Thin plastic fairings cover some of the frame tubes on an electric multirotor. Small supports hold each fairing at its distance from the tube.

- Datum: the tube's axis. The tube is 40 mm across, painted aluminium, and must not be drilled.
- The fairing's flat inner face lies 44 mm from the axis. Its wall is 2 mm thick.
- One 4.2 x 16 mm tapping screw comes through the fairing, square to that face, with its head on the outside. The fairing must come off for service.
- Load: up to 50 N on each support, pulling or pushing, with rotor vibration.
- Outdoors; up to 60 °C in the sun.
- 120 a year.

With no hole allowed in the tube, the pad is glued on. It is a saddle, 40 mm long, whose hollow is bored 0.05 mm larger in radius than the tube to leave room for the bond. It wraps 46° to each side of the top. That gives about 1,280 mm² of glue, so 50 N is only 0.04 MPa. The wrap also keeps the pad from rocking.

From 40 mm wide at the tube it narrows to a flat of 20 x 40 mm under the fairing, which saves material and still seats the skin squarely.

The screw passes 2 mm of skin and bites 14 mm into the pad. Its 3.4 mm pilot hole is 17 mm deep and ends about 7 mm short of the tube, so the tip never touches the paint.

Sintered PA12 holds a tapping screw well, and small pads like this nest in bulk in one build. At 120 a year that avoids a mould.

CAD program (CadQuery, mm):

```python
"""Cap pad."""

import cadquery as cq

GLUE = 0.05  # bond line
TAPPING_PILOT = 3.4
MAIN = (40, 2)
STAND_OFF = 44

stock = MAIN
high = STAND_OFF

part = (
    cq.Workplane("YZ")
    .polyline([(-20, 14), (-20, 24), (-10, high), (10, high), (20, 24), (20, 14)])
    .close()
    .extrude(20, both=True)
    .cut(cq.Workplane("YZ").circle(stock[0] / 2 + GLUE).extrude(25, both=True))
    .faces(">Z")
    .workplane(origin=(0, 0, high))
    .hole(TAPPING_PILOT, 17)
)

result = part
```
